A robot arm's pitch joint needs a link end that straddles a servo, driven on one side and supported on the other. Along the pivot axis the servo and its bracket measure 51.5 mm from the horn's face to the far side, where a pivot shoulder stands out 1 mm more, and they sweep a radius of 42.3 mm; the horn is a 20 mm disc with four M3 holes on a 14 mm circle and a centre screw with a 5.6 mm head, and the far side has a 3 x 8 x 4 mm ball bearing that is fitted from outside. The next link bolts to a flat face 52 mm from the axis, by four M3 on the same size of circle centred between the two sides; the joint stalls at 1.44 N m, either side may have to carry the horn, and 6,000 are needed a year.

The part has to slide over a servo that is already bolted in, without being sprung. Its cheeks stand 53.5 mm apart inside, 1 mm more than the 52.5 mm they pass over.

At 6,000 a year it is blanked and bent twice in a progressive die from 2 mm 5052-H32, then anodised. Both cheeks have an 8 mm seat, chamfered outside and reamed in line, so either can take the bearing. On the horn's side the same hole clears the centre screw's head. The bearing is wider than the sheet, so the cheek can lie a little to either side on it while the horn sets the position.

The web's inner face is 50 mm from the axis. With M3 screw ends standing up to 4 mm out of it, the servo still passes with over 3 mm to spare.

The web is more heavily loaded than the cheeks, as a stall twists it. Beside its outer hole 3 × 1,440 N mm / (21.8 × 2² mm³) is about 50 MPa of shear, under half of what the alloy takes before it yields.

CAD program (CadQuery, mm):

```python
"""U bracket. The pivot is the y axis, and the web lies toward +x. Either cheek's eye seats the 693 bearing."""

from math import cos, radians, sin
import cadquery as cq

SPLINE_TOP = 17.5
HORN_CIRCLE = 14
HORN_WEB = 2
HORN_FACE = SPLINE_TOP + HORN_WEB
SHEET = 2
M3_HOLE = 3.2
EYE_D = 7.6
BEND_R = SHEET  # the least that this alloy takes without cracking
TAB_TOP = 32
STRAP_W, U_REACH, CHEEK_HOLES, WEB_HOLE = 25, 52, (19, 35), 19
BEARING_D = 8
SEAT_D, SEAT_LEAD = BEARING_D, 0.3  # reamed H7: the horn locates the fork, and the cheek may lie 1 mm either way on the outer ring
FORK_GAP = 2  # from the far side of the servo's bracket to the cheek, of which 1 mm is left beside the pivot shoulder as this part goes on
U_SPAN = 2 * SHEET + FORK_GAP + TAB_TOP + HORN_FACE


def polar(r, angle):
    return r * cos(radians(angle)), r * sin(radians(angle))


def ring():
    """The four holes of a horn pattern."""
    return [polar(HORN_CIRCLE / 2, 90 * k) for k in range(4)]


def strap_end(length, width, eye, holes=()):
    """A round-ended strap along +x with a horn pattern at the origin, and further holes on its middle line."""
    return (
        cq.Workplane("XZ")
        .moveTo(0, -width / 2)
        .lineTo(length, -width / 2)
        .lineTo(length, width / 2)
        .lineTo(0, width / 2)
        .threePointArc((-width / 2, 0), (0, -width / 2))
        .close()
        .moveTo(0, 0)
        .circle(eye / 2)
        .pushPoints(ring() + [(x, 0) for x in holes])
        .circle(M3_HOLE / 2)
    )


def bent_block(reach, span, radius):
    """A block from behind the strap's end to x = reach, with its two upright edges there rounded."""
    return (
        cq.Workplane("XY")
        .box(reach + STRAP_W, span, 2 * STRAP_W, centered=(False, True, True))
        .translate((-STRAP_W, 0, 0))
        .edges("|Z and >X")
        .fillet(radius)
    )


web_holes = (
    cq.Workplane("YZ", origin=(U_REACH, 0, 0))
    .circle(EYE_D / 2)
    .pushPoints(ring() + [(WEB_HOLE, 0), (-WEB_HOLE, 0)])
    .circle(M3_HOLE / 2)
    .extrude(-SHEET)
)

bracket = (
    bent_block(U_REACH, U_SPAN, BEND_R + SHEET)
    .cut(bent_block(U_REACH - SHEET, U_SPAN - 2 * SHEET, BEND_R))
    .intersect(strap_end(U_REACH + 1, STRAP_W, SEAT_D, CHEEK_HOLES).extrude(U_SPAN, both=True))
    .cut(web_holes)
)

# the seats' outer rims: the second smallest circles on the cheeks' outer faces
result = bracket.faces("<Y or >Y").edges(cq.selectors.RadiusNthSelector(1)).chamfer(SEAT_LEAD)
```
